Design the panel for a ball-shaped cage, 300 mm across, round a small quadcopter. Twelve equal panels make the ball, 12,000 a year. The bars follow the edges of a football: each panel is one pentagon with half of each of the five bars that leave its corners.

Measured at the ball's centre from the panel's axis, the corners lie at 20.1° and the seams with the five neighbours at 31.7°. Any panel must fit any other. On five of the twelve, one pentagon side rests in frame forks with a 3.3 mm groove radius. Propeller tips sweep to 123 mm from the centre.

The ball weighs 710 g, is hit with bats and falls 1.5 m onto hard courts, about 10 J a time. It lives outdoors, in sun and down to freezing. Staff must be able to swap one panel on the field with hand tools.

Blows, frost and sun point to PC, and 12,000 equal pieces a year to injection moulding. The bars are 6.4 mm wide and 5.8 mm deep with 2.7 mm edge radii. That makes them nearly round, so they sit in the 3.3 mm forks and leave the mould, which parts through their middle.

For field repair I tie the seams. Each half bar ends in a lug 4.8 mm high, pointing inward, away from the bats. Its tip is 139.4 mm from the centre, 16 mm outside the blades. A 2.8 mm eye takes a 2.5 × 1 mm cable tie. The eyes run along the bars and would need slanted slides, so they are drilled in a jig.

Each seam face has a 0.5 mm key on one side of its middle and a groove on the other. Two equal panels therefore lock against sideways slip. Where bars meet, 2 mm radii ease the corners.

The model, in FreeCAD:

```python
"""Cage panel. A pentagon with five half bars, about the middle of the cage. Each half bar ends in a lug for a tie."""

import math
import FreeCAD as App
import Part
from FreeCAD import Vector

sin, cos, tan = (lambda angle, f=f: f(math.radians(angle)) for f in (math.sin, math.cos, math.tan))
CAGE_D = 300
BAR_W, BAR_DEEP, BAR_EDGE, CROTCH_R = 6.4, 5.8, 2.7, 2
LUG_W, LUG_HIGH, LUG_TIP, LUG_R = 5.2, 4.8, 4.6, 2
EYE_D, EYE_DEEP, EYE_UNDER = 2.8, 9, 1.7  # round and drilled, as the mould has no slanted slides
KEY_W, KEY_LONG, KEY_HIGH, KEY_AT, KEY_PLAY = 1.2, 4.4, 0.5, 1, 0.15  # key and groove in each seam
CAGE_R, CAGE_IN = (CAGE_D - BAR_DEEP) / 2, CAGE_D / 2 - BAR_DEEP
PANEL_STEP = math.degrees(math.atan(2))
SEAM = PANEL_STEP / 2
NODE = math.degrees(math.atan2(sin(PANEL_STEP), 2 + cos(PANEL_STEP)))
SIDE = math.degrees(math.atan(tan(NODE) * cos(36)))
X, Y, Z = Vector(1, 0, 0), Vector(0, 1, 0), Vector(0, 0, 1)


def polar(r, angle):
    return Vector(r * cos(angle), r * sin(angle), 0)


SEAMS = [App.Placement(Vector(), App.Rotation(Z, 72 * k) * App.Rotation(Y, SEAM)) for k in range(5)]


def at_seams(shape):
    return [shape.transformed(seam.toMatrix()) for seam in SEAMS]


def seam_key(side, play):
    half, middle = KEY_LONG / 2 + play, CAGE_R - 0.3
    thick = KEY_W + 2 * play
    y = side * KEY_AT - thick / 2
    low, high = Vector(0, y, middle - half), Vector(0, y, middle + half)
    arc = Part.Arc(low, Vector(side * (KEY_HIGH + play), y, middle), high).toShape()
    line = Part.LineSegment(high, low).toShape()
    return Part.Face(Part.Wire([arc, line])).extrude(Vector(0, thick, 0))


def ring_side(grow):
    """Middle, centre and radius of the arc between the first two corners of the pentagon."""
    corner, side = CAGE_R * sin(NODE) + grow / cos(33), CAGE_R * sin(SIDE) + grow
    centre = (corner**2 - side**2) / (2 * (corner * cos(36) - side))
    return polar(side, 36), polar(centre, 36), side - centre


def flip(p):
    return Vector(p.x, -p.y, p.z)


def next_corner(p):
    return App.Rotation(Z, 72).multVec(p)


def prism(curves):
    """Repeats a fifth of an outline around the Z axis and extrudes it."""
    edges = [c.toShape().rotated(Vector(), Z, 72 * k) for k in range(5) for c in curves]
    return Part.Face(Part.Wire(edges)).extrude(Vector(0, 0, CAGE_D))


eyes = True

# outside of the pentagon, with the half bars
bar_end = CAGE_R * sin(NODE) + 40
middle, centre, r = ring_side(BAR_W / 2)
y = BAR_W / 2 + CROTCH_R
crotch = Vector(centre.x + math.sqrt((r + CROTCH_R) ** 2 - (y - centre.y) ** 2), y, 0)
end, foot = Vector(bar_end, BAR_W / 2, 0), Vector(crotch.x, BAR_W / 2, 0)
touch = centre + (crotch - centre) * (r / (r + CROTCH_R))
toward = (foot - crotch) + (touch - crotch)
bend = crotch + toward * (CROTCH_R / toward.Length)
outside = prism([
    Part.Arc(flip(touch), flip(bend), flip(foot)),
    Part.LineSegment(flip(foot), flip(end)),
    Part.LineSegment(flip(end), end),
    Part.LineSegment(end, foot),
    Part.Arc(foot, bend, touch),
    Part.Arc(touch, middle, next_corner(flip(touch))),
])

# inside of the pentagon
middle, centre, r = ring_side(-BAR_W / 2)
crotch = Vector(centre.x + math.sqrt((r - CROTCH_R) ** 2 - centre.y**2), 0, 0)
touch = centre + (crotch - centre) * (r / (r - CROTCH_R))
inside = prism([
    Part.Arc(flip(touch), crotch + X * CROTCH_R, touch),
    Part.Arc(touch, middle, next_corner(flip(touch))),
])
outline = outside.cut(inside)

# lug, with a draft of 2 degrees on its flanks
tip, root = CAGE_IN - LUG_HIGH, CAGE_R - 1
flank = [(-LUG_TIP, tip), (2, tip), (2, root), (-LUG_TIP - (root - tip) * tan(SEAM + 3), root)]
points = [Vector(x, -BAR_W / 2, z) for x, z in flank]
lug = Part.Face(Part.makePolygon(points + points[:1])).extrude(Vector(0, BAR_W, 0))
tip_edge = [e for e in lug.Edges if (e.CenterOfMass - Vector(-LUG_TIP, 0, tip)).Length < 0.01]
lug = lug.makeFillet(LUG_R, tip_edge)
low, high = tip - 1, root + 1
half_low, half_high = (LUG_W / 2 + (z - CAGE_IN) * tan(2) for z in (low, high))
points = [
    Vector(-20, -half_low, low),
    Vector(-20, half_low, low),
    Vector(-20, half_high, high),
    Vector(-20, -half_high, high),
]
lug = lug.common(Part.Face(Part.makePolygon(points + points[:1])).extrude(Vector(40, 0, 0))).Solids[0]

key, groove = seam_key(1, 0), seam_key(-1, KEY_PLAY)

panel = Part.makeSphere(CAGE_D / 2).cut(Part.makeSphere(CAGE_IN)).common(outline).Solids[0]
# all long edges, but not those at the ends of the bars
edges = [
    e
    for f in panel.Faces
    if isinstance(f.Surface, Part.Sphere)
    for e in f.Edges
    if not e.isSeam(f) and math.hypot(e.CenterOfMass.x, e.CenterOfMass.y) < bar_end - 1
]
panel = panel.makeFillet(BAR_EDGE, edges)
panel = panel.multiFuse(at_seams(lug)).removeSplitter()
panel = panel.cut(at_seams(Part.makeBox(30, 20, 30, Vector(0, -10, CAGE_R - 15))))
if eyes:
    eye = Part.makeCylinder(EYE_D / 2, 2 * EYE_DEEP, Vector(-EYE_DEEP, 0, CAGE_IN - EYE_UNDER), X)
    panel = panel.cut(at_seams(eye))
panel = panel.multiFuse(at_seams(key)).removeSplitter()
panel = panel.cut(at_seams(groove))

result = panel
Part.show(result)
```
